Three cables, 6.6, 5.2 and 5.0 mm thick in one braid of about 13 mm, pass through a hollow steel trunnion to the motor behind it. They must be held there so that they turn with the trunnion, and must not chafe on its edge. The bore is 48 mm across and 51 mm long, counted from the outer face of a plate on its end. On that face, six screw heads of 10 mm stand on a circle of 32 mm radius. The cables run 12 mm off the bore's axis. They are already fitted with plugs when this part goes in. The trunnion swings ±130°, and traces of oil are possible. The plan is for 1,500 a year.

The part has to grip the cables, grip the bore and line its edge, so I mould all three jobs into one piece of NBR.

The body tapers from 49 to 48.2 mm. It starts easily in the 48 mm bore and is tight at the mouth. A lip 3 mm thick and 53 mm across stops it on the plate, 0.5 mm inside the screw heads.

The outer 30 mm is an open funnel, 46 mm wide at the mouth and 40 mm at its end, with no steel edge near the cables. The last 14 mm is solid apart from a 13 mm hole, 12 mm off centre, which holds the braid. About 5.5 mm of rubber is left beside it.

The plugs do not pass a 13 mm hole, so the fitter slits the grommet along the hole and lays the cables in. The bore then holds the slit shut.

The model, in build123d:

```python
"""Trunnion grommet. Lines the trunnion's bore, and holds the motor's cables in it.

Z = 0 is the lip's outer face, 3 mm outside the plate's outer face; Z points into the bore."""

import math
from build123d import *

X, Y, Z = Vector(1, 0, 0), Vector(0, 1, 0), Vector(0, 0, 1)
CUT = Mode.SUBTRACT
TRUNNION_BORE = 48
LINER_LIP, LINER_GRIP, LINER_BORE, LINER_OFFSET = 3, (30, 44), 13, 12  # of the grommet in the trunnion


def outline(corners):
    """A sketch through corners (u, v) or (u, v, radius)."""
    points, ends, edges = [Vector(*c[:2]) for c in corners], [], []
    for k, (p, corner) in enumerate(zip(points, corners)):
        if len(corner) == 2:
            ends.append((p, None, p))
            continue
        a, b = (points[k - 1] - p).normalized(), (points[(k + 1) % len(points)] - p).normalized()
        half, r = math.acos(a.dot(b)) / 2, corner[2]
        ends.append((p + a * r / math.tan(half), p + (a + b).normalized() * (r / math.sin(half) - r), p + b * r / math.tan(half)))
    for (start, middle, end), after in zip(ends, ends[1:] + ends[:1]):
        if middle is not None:
            edges.append(Edge.make_three_point_arc(start, middle, end))
        edges.append(Edge.make_line(end, after[0]))
    return Face(Wire(edges))


def disc(u, v, r):
    return Pos(u, v) * Face(Wire.make_circle(r))


def level(axis, height):
    """The sketch plane across an axis: (u, v) is (y, z), (x, z) or (x, y)."""
    return Plane.YZ.offset(height) if axis == X else Plane.XZ.offset(-height) if axis == Y else Plane.XY.offset(height)


def prism(sketch, axis, start, end, mode=Mode.ADD, edge=0, places=(Location(),)):
    """Extrudes a sketch along an axis; edge rounds the rim at the end."""
    solid = Solid.extrude(level(axis, start) * sketch, axis * (end - start))
    if edge:
        solid = solid.fillet(edge, solid.faces().sort_by(Axis((0, 0, 0), axis * (end - start)))[-1].edges())
    add([place * solid for place in places], mode=mode)


def spin(profile, places=(Location(),), mode=Mode.ADD):
    """Revolves corners (r, z) or (r, z, radius) about the Z of each place."""
    solid = Solid.revolve(Plane.XZ * outline(profile), 360, Axis.Z)
    add([place * solid for place in places], mode=mode)


def trunnion_grommet_mouth():
    with BuildPart() as part:
        spin([(0, 0), (23, 0), (21, LINER_LIP, 3), (20, LINER_GRIP[0], 1), (0, LINER_GRIP[0])])
    return part.part


# the fitter slits it to lay the cables in; it is drawn whole
with BuildPart() as part:
    spin([(0, 0), (26.5, 0), (26.5, LINER_LIP), (TRUNNION_BORE / 2 + 0.5, LINER_LIP), (TRUNNION_BORE / 2 + 0.1, LINER_GRIP[1], 2), (0, LINER_GRIP[1])])
    add(trunnion_grommet_mouth(), mode=CUT)
    prism(disc(LINER_OFFSET, 0, LINER_BORE / 2), Z, *LINER_GRIP, CUT)

result = part.part
```
